One of two horizontal bars on the weather face of a window sash, which with one upright divide a single pane into six lights.

- Datum: mid-length, and the sash's weather face.
- Stiles: flat faces, inner edges 294 mm either side of the middle. Nail pilots in them lie 302 mm either side.
- Upright: 28 mm wide and 22 mm thick, crossing at mid-length. Either bar may be cut, but both are to finish level, front and back.
- Glass: 24 mm behind the weather face; the bar must not touch it.
- Load: a hand leaning on the crossing, 150 N towards the glass. Assume that the upright gives no help.
- Visible width: 28 mm, to match the upright.
- Weather: full rain and sun. The bar has to come off for reglazing.
- Quantity: 1200 a year.

The crossing is both the most loaded point and the place where wood must be removed, so its depth is settled first.

- **Lap:** 10 mm deep, leaving 12 of the 22 mm. The stress is (150 x 588 / 4) / (28 x 12² / 6) = 33 MPa. An even 11 mm split would give 39 MPa. The upright, which is the longer span, gives up the other 12 mm.
- **Lap side:** it faces the glass, so the bar runs unbroken across the front. A push stretches the floor of the lap, so a knot there would be the weak point. Clear Scots pine breaks at about 80 MPa dry and 45 MPa wet, but knotty pine can break below the 33 MPa found above. The middle 100 mm must therefore be free of knots.
- **Length:** 620 mm, which laps 16 mm onto each stile.
- **Ends:** a 1.6 mm hole 8 mm from each end, over the stile's pilot. Without it a nail so near the end could split the bar.
- **Edges:** rounded to 1 mm.

Pine strip is crosscut so that no knot falls in the middle 100 mm, the lap is routed 28.2 mm wide for glue, and the ends are drilled in a jig.

CAD program (OpenSCAD, mm):

```openscad
// Cross bar, lying on its front: z = 0 faces the weather, and z = BAR_T lies on the sash's weather face.

$fn = 96;

WIDTH = 800;
JAMB_FACE = 50;
GAP = 4;
SASH_FACE = 52;
GLUE = 0.1;
BAR_W = 28;
BAR_T = 22;
BAR_LAP = 16;
BAR_EASE = 1;
CROSS_NOTCH = 10;  // the cross bars carry most of a push, and keep more than half at the laps
PIN_PILOT = 1.6;
SASH_W = WIDTH - 2 * (JAMB_FACE + GAP);
LIGHT_W = SASH_W - 2 * SASH_FACE;
CROSS_L = LIGHT_W + 2 * BAR_LAP;
eps = 0.01;

function both(spacing, middle = 0) = [middle - spacing / 2, middle + spacing / 2];

length = CROSS_L;
laps = [0];
notch = CROSS_NOTCH;

module bar() {
    rotate([90, 0, 90])
        linear_extrude(height = length, center = true)
            offset(r = BAR_EASE)
                offset(delta = -BAR_EASE)
                    translate([-BAR_W / 2, 0])
                        square([BAR_W, BAR_T]);
}

difference() {
    bar();

    // cross laps
    for (x = laps)
        translate([x - BAR_W / 2 - GLUE, -BAR_W / 2 - eps, BAR_T - notch])
            cube([BAR_W + 2 * GLUE, BAR_W + 2 * eps, notch + eps]);

    // pin pilots
    for (x = both(length - BAR_LAP))
        translate([x, 0, -eps])
            cylinder(d = PIN_PILOT, h = BAR_T + 2 * eps);
}
```
